A service robot's drive wheel runs on an axle in two ball bearings, and this part keeps them in their housing when the wheel is dragged outward, with up to 260 N along the axle. The outer bearing is 32 mm across and lies flush with the housing's face, which has four M3 threads, 8 deep, on a 41 mm circle at 45 degrees to the vertical. Only the bearing's outer ring may be touched: a 16 mm axle collar turns in the middle, and the wheel's hub, 26 across, begins 6 mm from the face. Carpet fibre and damp floors are normal, and 50 are needed a year.

The bearing is flush with the housing, so a flat ring is enough: no step has to be machined to reach it. I cut it by laser from 2 mm DC01 sheet, then tumble and zinc plate it against damp.

The 27 mm bore leaves a lip of 2.5 mm over the outer ring and clears the turning collar by 5.5 mm all round. The outside is 50 mm, which leaves 2.8 mm of metal beyond the 3.4 mm screw holes on their 41 mm circle. Each of the four screws takes 260/4 = 65 N, little for an M3.

At 2 mm thick the ring stays 4 mm short of the wheel's hub. Both faces are alike, so it can't be fitted the wrong way round.

The part in CadQuery (millimetres):

```python
"""Bearing cap."""

import math
import cadquery as cq

CLEAR = {2: 2.4, 2.5: 2.9, 3: 3.4, 4: 4.5, 5: 5.5, 6: 6.6, 8: 9}  # ISO 273 medium


def sin(degrees):
    return math.sin(math.radians(degrees))


def cos(degrees):
    return math.cos(math.radians(degrees))


def polar(r, degrees):
    return r * cos(degrees), r * sin(degrees)


SHEET_T = 2
SHOULDER_D = 27
CAP_D, CAP_HOLES = 50, [polar(41 / 2, a) for a in (45, 135, 225, 315)]


result = (
    cq.Workplane("XY")
    .circle(CAP_D / 2)
    .circle(SHOULDER_D / 2)
    .pushPoints(CAP_HOLES)
    .circle(CLEAR[3] / 2)
    .extrude(SHEET_T)
)
```
